The lock cylinder of a quick coupler pushes against this pin; each unit has one, so 1,000 a year.

From the middle plane outward on both sides: the cylinder's eye, bored 20 mm, reaches 32 mm. The frame, also bored 20 mm, supports the pin from 33 to 95 mm. Around each outer end of the bore the frame has a round recess, 29 mm across and 5 mm deep. Nothing may stand out beyond the frame's face at 100 mm.

The cylinder works at 41 kN. A knock on the attachment raises that to 75 kN. The eye rocks about a degree and is greased through its own nipple. The pin may turn, but must not wander endwise, and has to be removable for service.

The pin is 198 mm long, so that each end lies 1 mm inside the frame's face, and ground to 19.92 mm so that it turns and takes grease. A groove 1.3 mm wide and 19 mm in diameter lies near each end, for a standard 20 mm snap ring. It starts 95.8 mm from the middle, so each ring sits inside its recess, 0.8 mm off the floor.

With the ring's 0.1 mm of play in its groove, the pin can slide 0.9 mm either way. A pin of 200 mm, level with the frame's faces, would then stand 0.9 mm beyond one of them. At 198 mm the ends stay within 99.9 mm, and 1.9 mm of steel remains outside each groove.

Shear in the knock is 75,000 / (2 × 312) = 120 MPa. Bending is the doubt. If the eye pressed evenly along its length, the knock would bend the pin at about 820 MPa. A stiff eye loads it nearer its ends, and that needs a test.

I therefore choose tempered 42CrMo4, turned, hardened, ground and zinc plated. The 1 mm chamfers and the centre holes serve fitting and grinding.

The model, in FreeCAD:

```python
"""Anchor pin."""

import math
import FreeCAD as App
import Part
from FreeCAD import Vector

ANCHOR_D = 20
PIVOT_D = 25
PLAY = 0.08
PLATE, INSIDE = 16, 104
CHEEK_Y = INSIDE / 2
OUTER_Y = CHEEK_Y + 3 * PLATE
PIN_CHAMFER = 1
CENTRE_D = 4
RINGS = {ANCHOR_D: (19, 4, 29), PIVOT_D: (23.9, 4.4, 35)}
RECESS = 5
GROOVE_W = 1.3
RING_PLAY = 0.8
END_IN = 1  # from the frame's face to the pin's end, as the pin can slide 0.9


def groove(sizes, land):
    d, start, width = sizes
    base = Vector(0, 0, start)
    return Part.makeCylinder(land / 2, width, base).cut(Part.makeCylinder(d / 2, width, base))


def centre_hole(z, inward):
    depth = CENTRE_D / 2 / math.tan(math.radians(30))
    return Part.makeCone(CENTRE_D / 2, 0, depth, Vector(0, 0, z), Vector(0, 0, inward))


def plain_pin(d, length):
    pin = Part.makeCylinder((d - PLAY) / 2, length, Vector(0, 0, -length / 2))
    rims = [e for e in pin.Edges if isinstance(e.Curve, Part.Circle)]
    pin = pin.makeChamfer(PIN_CHAMFER, rims)
    return pin.cut(centre_hole(-length / 2, 1)).cut(centre_hole(length / 2, -1))


def ring_seat(half):
    """Where the groove begins, from the middle of a frame of this half width."""
    return half - RECESS + RING_PLAY


d = ANCHOR_D
half = OUTER_Y

pin = plain_pin(d, 2 * (half - END_IN))
for start in (ring_seat(half), -ring_seat(half) - GROOVE_W):
    pin = pin.cut(groove((RINGS[d][0], start, GROOVE_W), d))

result = pin
Part.show(result)
```
